- A furnace's fibre lining is built between two sheet trays, one below and one above. Six of these parts, three a side, tie the trays together. The lining is then lifted by them and lowered into its vessel.
- Datum: outer face of the upper tray. The lower tray's outer face is 615 below.
- Each tray has a folded edge 30 deep, with one hole for a 3.5 mm tapping screw per strap, 18 from the tray's outer face.
- Between the trays the boards leave a channel 44 wide for each strap.
- The vessel's wall passes 10 outside the folded edges. Screw heads are 2.9 high, and the lining must go down without rubbing.
- Lifting hooks need a hold above the upper tray. The lid later closes 92.6 above it.
- The lining weighs about 60 kg, an estimate. Two straps may have to carry it all.
- They stay in the furnace, in warm gas.
- 360 a year.

The load is mainly tension and only 10 mm is free at the wall, so a flat strip is enough: 304 sheet, 1.52 thick, laser cut to 40 x 643. With the screw head it takes 4.4 of the 10 and leaves just over 5.5 for lowering. It can stay in the warm gas unpainted.

- **Width 40:** lies in the 44 channel with 2 a side.
- **Screw holes:** two of 3.8, 579 apart, to match the trays. If two straps carry the lining, each takes 60 x 9.81 / 2 = 294 N. On a 3.5 screw that presses with 294 / (3.5 x 1.52) = 55 MPa.
- **Lifting eye:** an 11 mm hole, 22 above the upper tray, where a hook passes freely. It has 6.5 of metal over it, which shears at 294 / (2 x 6.5 x 1.52) = 15 MPa. The eye too goes down beside the vessel's wall, with 10 - 1.52 = 8.5 free outside the strap. So the hooks go in from the lining's side, and their points may stand out 5 at most, which leaves 3.5.
- **Top end:** it stands 34 above the tray, well under the lid, so the strap need not be cut off afterwards.

The model, in CadQuery:

```python
"""Cage strap.

The origin is midway between the trays, on the face that lies against their folded edges.
y is up: the upper tray's outer face is at y = 307.5.
"""

import cadquery as cq

SHEET = 1.52
TAPPING_CLEAR = 3.8
CHAMBER_H = 400
BOARD = 50
HEARTH = (400, 465, 12)
ROOM_H = CHAMBER_H + HEARTH[2]
LINING_H = ROOM_H + 4 * BOARD
CAGE_FOLD = 30
STRAP_W = 40
STRAP_SCREW = 18
STRAP_EYE = 40
STRAP_SPAN = LINING_H + 2 * (SHEET - STRAP_SCREW)
SHACKLE_HOLE = 11

strap = (
    cq.Workplane("XY")
    .center(0, STRAP_EYE / 2)
    .rect(STRAP_W, STRAP_SPAN + 2 * (CAGE_FOLD - STRAP_SCREW) + STRAP_EYE)
    .extrude(SHEET)
    .edges("|Z")
    .fillet(3)
    .faces(">Z")
    .workplane(origin=(0, 0, 0))
    .pushPoints([(0, STRAP_SPAN / 2 + STRAP_EYE)])
    .hole(SHACKLE_HOLE)  # for the hooks that lower the lining into the vessel
    .pushPoints([(0, -STRAP_SPAN / 2), (0, STRAP_SPAN / 2)])
    .hole(TAPPING_CLEAR)
)

result = strap
```
